- The blade of a plastic pipe cutter turns on this piece, which also helps to hold the two halves of the case together.
- Datum: the blade's mid-plane. The blade is 2.9 mm thick, in a 3.2 mm slot, with a 6 mm bore.
- Both halves have reamed 6 mm bores.
- In front, a hexagonal pocket 8.4 mm across flats has its floor 9 mm from the datum.
- At the back, a counterbore has its floor 9 mm from the datum. An M4 × 5 pan-head screw, head 8 mm across, closes the joint from there.
- However hard that screw is tightened, the case must not pinch the blade, even with paint on its seats.
- Load: 6.1 kN from the blade at a hard squeeze, across the axis.
- One screwdriver for assembly; rain; 50,000 a year.

The screw needs something solid to stop on that isn't the case. So the bolt is a sleeve 18.5 mm long under its head, 0.5 mm more than the 18 mm between the two seats. The screw locks on its end, and the case keeps a little freedom.

The head is a hexagon 8 mm across flats and 2.7 mm high. The pocket stops it from turning, so one screwdriver is enough.

The shank is ground to 5.95 mm for the 6 mm bores. In shear, 6100 / 2 over 27.8 mm² is only 110 MPa. Bending governs: I estimate over 900 MPa against a yield of 1050, to be tested. That calls for toughened 42CrMo4. The M4 thread is 6.1 mm deep, and its drilled hole ends just short of the blade's slot, which leaves the section there solid.

Cold heading and trimming form the head with little waste. Drilling, tapping, hardening, grinding and blackening follow.

The model, in OpenSCAD:

```openscad
// Pivot bolt.
//
// The origin is on the axis at the underside of the head, 9 mm in front of the
// blade's mid-plane; z points to the front.

$fn = 96;
eps = 0.01;

PIVOT_HEX = 8;
PIVOT_D = 6;
PIVOT_HEAD = 2.7;
PIVOT_SEAT = 9;
PIVOT_THREAD = 6.1;
PIVOT_L = 2 * PIVOT_SEAT + 0.5;  // the screw seats on the bolt's end and cannot pinch the blade
GROUND_PLAY = 0.05;

// A thread at its major diameter, and the drilled hole below it.
module tapped(d, pitch, depth) {
    r = d / 2;
    drill_r = (d - pitch) / 2;
    drill_depth = depth + 1.5 * pitch;
    rotate_extrude()
        polygon([[0, -eps], [r, -eps], [r, depth], [drill_r, depth], [drill_r, drill_depth],
                 [0, drill_depth + drill_r * tan(20)]]);
}

// Half section of the pivot bolt before its head is trimmed.
module bolt_profile(shank_r) {
    top = PIVOT_HEAD;
    corner = PIVOT_HEX * 0.6;
    polygon([[0, -PIVOT_L], [shank_r - 0.3, -PIVOT_L], [shank_r, 0.3 - PIVOT_L], [shank_r, 0],
             [corner, 0], [corner, top - 0.4], [PIVOT_HEX / 2, top], [0, top]]);
}

module hexagon() {
    cylinder(h = 2 * (PIVOT_L + eps), d = PIVOT_HEX / cos(30), center = true, $fn = 6);
}

module bolt() {
    difference() {
        intersection() {
            rotate_extrude()
                bolt_profile((PIVOT_D - GROUND_PLAY) / 2);
            hexagon();
        }
        translate([0, 0, -PIVOT_L])
            tapped(4, 0.7, PIVOT_THREAD);
    }
}

bolt();
```
